- Carries the free end of an egg collecting coil and links it to the driven end.
- Datum: middle of the coil, positions along its axis, positive toward the drive.
- Bearing, 6 mm bore, from -210 to -216, in an arm whose outer face is at -221. Up to 20 mm may stand out beyond that. Its inner ring is glued to the rod against creep, with a bearing retainer that lets go again.
- Bored 6.02 mm, each with an M4 set screw: a collar (screw at -199.5), a hub (-163.7) and a coupling (97), in which the next rod begins at 103.5.
- The rod is pushed in through these at assembly and must come out again.
- The coil's plate loads it at -174 with up to 100 N, if the robot runs into a post.
- Droppings, ammonia. One a year.

Everything on this rod has a 6 mm bore, so it can be a length of ground bar, 5.98 mm in diameter, that slides through all of it. Stainless 303 resists the droppings and mills cleanly.

It runs from -234 to 102.5 mm, 336.5 mm in all, and stops 1 mm short of the next rod. The outer end stands 13 mm clear of the arm.

Under each set screw there is a flat, 8 mm long and 0.5 mm deep. The screw's burr stays below the round surface, so the rod can still be drawn out. All three flats face the same way and are milled in one setting.

The weak case is the post. 100 N acts 39 mm from the bearing, which gives up to 3.9 N m and about 185 MPa in the full section, rather more at the hub's flat. That is close to yield for soft bar. A hard knock may bend the rod, and it is then replaced.

CAD program (CadQuery, mm):

```python
"""Centre rod."""

from math import cos, radians, sin
import cadquery as cq

ARM_T = 5
ARM_Y = 157.1
SPLAY_X = 25
SPLAY_ANGLE = 7
FRONT_L = (208, 443)
ROD_D = 6
ROD_BEARING_W = 6
FLAT_DEPTH = 0.5
FLAT_L = 8
ROD_PLAY = 0.02
ROD_ENDS = (-234, 256)
COUPLING_Y = 103
COUPLING_SCREWS = (-6, 6)
WIRE_D = 4.5
COIL_PITCH = 38
COIL_TURNS = 9
HUB_SET_Z = -9.5
COLLAR_NOSE, COLLAR_L = 6.5, 8


def polar(r, angle, at=(0, 0)):
    return at[0] + r * cos(radians(angle)), at[1] + r * sin(radians(angle))


def splay(along, out=0):
    """x, y of a place on the slanted part of the left arm, out from the rear length's inner face."""
    return polar(out, SPLAY_ANGLE + 90, polar(along, SPLAY_ANGLE, (SPLAY_X, ARM_Y)))


TIP_Y = splay(FRONT_L[1], ARM_T)[1]
PLATE_Y = COIL_PITCH * COIL_TURNS / 2 + WIRE_D / 2
COLLAR_Y = TIP_Y - ROD_BEARING_W - COLLAR_NOSE - COLLAR_L / 2
CENTRE_FLATS = (-COLLAR_Y, -PLATE_Y - HUB_SET_Z, COUPLING_Y + COUPLING_SCREWS[0])


def flatted_rod(d, span, flats):
    rod = (
        cq.Workplane("XY", origin=(0, 0, span[0]))
        .circle((d - ROD_PLAY) / 2)
        .extrude(span[1] - span[0])
        .faces("<Z or >Z")
        .chamfer(0.4)
    )
    cuts = (
        cq.Workplane("XY")
        .pushPoints([(d / 2 - FLAT_DEPTH, 0, z) for z in flats])
        .box(d / 2 + FLAT_DEPTH, 2 * d, FLAT_L, centered=(False, True, True))
    )
    return rod.cut(cuts)


CENTRE_ROD = (ROD_D, (ROD_ENDS[0], COUPLING_Y - 0.5), CENTRE_FLATS)

result = flatted_rod(*CENTRE_ROD)
```
